The rotor core of an eight-pole servo motor, 98 mm long, is stacked from this sheet: 196 to a motor, 588,000 a year. It goes on a shaft of 48.05 mm with one key, 8 mm wide, whose top is 27 mm from the centre. The core is built as four equal packs, each turned 3.75 degrees from the last against cogging, all on that one key. Eight arc magnets per pack sit on it, inner radius 40 mm and outer 47 mm, 28 mm wide at the foot, with sides that lean in by 8 degrees; one is centred on +X. Each pulls outward with 308 N at 4,340 rpm. The peak torque is 60 N m. A wound band of 94 mm bore goes round the magnets.

At 588,000 a year this is progressive-die work. The sheet is 0.5 mm electrical steel with bonding varnish, so that 49 of them bake into a pack without welds or rivets.

One stamping has to serve all four packs. It has four keyways, about a quarter turn apart but each shifted by a further 3.75 degrees against the poles. Each pack uses a different one. They reach a radius of 27.3 mm, clear of the key's top. A single 3 mm index hole shows which way round a sheet lies.

Between the magnets stand ribs 3 mm high. They are 2.7 mm wide at the root and widen outward, so they trap the magnets' leaning sides and back up glue and band.

The bore is 48 ±0.04 mm, so every sheet is tight on the shaft. Eight 7 mm holes save weight. They lie under the middle of each pole, where the flux divides and the core carries least.

The model, in CadQuery:

```python
"""Rotor lamination."""

from math import radians, sqrt, tan
import cadquery as cq

SHEET_T = 0.5
POLES = 8
MAGNET_T = 7
MAGNET_W = 28
DOVETAIL = 8
PACKS, COGS = 4, 24  # each pack is turned a quarter of a cog from the last, which cancels the cogging
SKEW = 360 / COGS / PACKS
CORE_KEYWAY_TO = 27.3
CORE_KEYWAY_PLAY = 0.05
CORE_KEYWAYS = [180 / POLES + (k - (PACKS - 1) / 2) * SKEW + k * 360 / PACKS for k in range(PACKS)]  # one for each pack
CORE_D = 80
CORE_BORE = 48
CORE_RIB_D = 86
LIGHT_HOLE_D, LIGHT_HOLE_R = 7, 31
INDEX_HOLE_D, INDEX_HOLE_R = 3, 35  # one hole, for the pin that clocks the sheets in a pack and the pack on the shaft
GLUE = 0.05
KEY_W = 8


def lean(height, draft):
    """How far a drafted wall moves in over that height."""
    return height * tan(radians(draft))


def magnet(gap=0):
    """An arc on +X whose sides lean in, so that the ribs of the core trap it."""
    r, w = CORE_D / 2, MAGNET_W / 2 + gap
    foot = sqrt(r**2 - w**2)
    far = w - lean(MAGNET_T + 5, DOVETAIL)
    sides = (
        cq.Workplane("XY")
        .polyline([(foot, -w), (foot + MAGNET_T + 5, -far), (foot + MAGNET_T + 5, far), (foot, w)])
        .close()
        .extrude(SHEET_T)
    )
    return cq.Workplane("XY").circle(r + MAGNET_T).circle(r).extrude(SHEET_T).intersect(sides)


sheet = cq.Workplane("XY").circle(CORE_RIB_D / 2).circle(CORE_BORE / 2).extrude(SHEET_T)

slot = magnet(GLUE)
for k in range(POLES):
    sheet = sheet.cut(slot.rotate((0, 0, 0), (0, 0, 1), k * 360 / POLES))

keyway = (
    cq.Workplane("XY")
    .rect(CORE_KEYWAY_TO, KEY_W + CORE_KEYWAY_PLAY, centered=(False, True))
    .extrude(SHEET_T)
)
for angle in CORE_KEYWAYS:
    sheet = sheet.cut(keyway.rotate((0, 0, 0), (0, 0, 1), angle))

light_holes = (
    cq.Workplane("XY")
    .polarArray(LIGHT_HOLE_R, 0, 360, POLES)
    .circle(LIGHT_HOLE_D / 2)
    .extrude(SHEET_T)
)
index_hole = (
    cq.Workplane("XY")
    .polarArray(INDEX_HOLE_R, 180 / POLES, 360, 1)
    .circle(INDEX_HOLE_D / 2)
    .extrude(SHEET_T)
)

result = sheet.cut(light_holes).cut(index_hole)
```
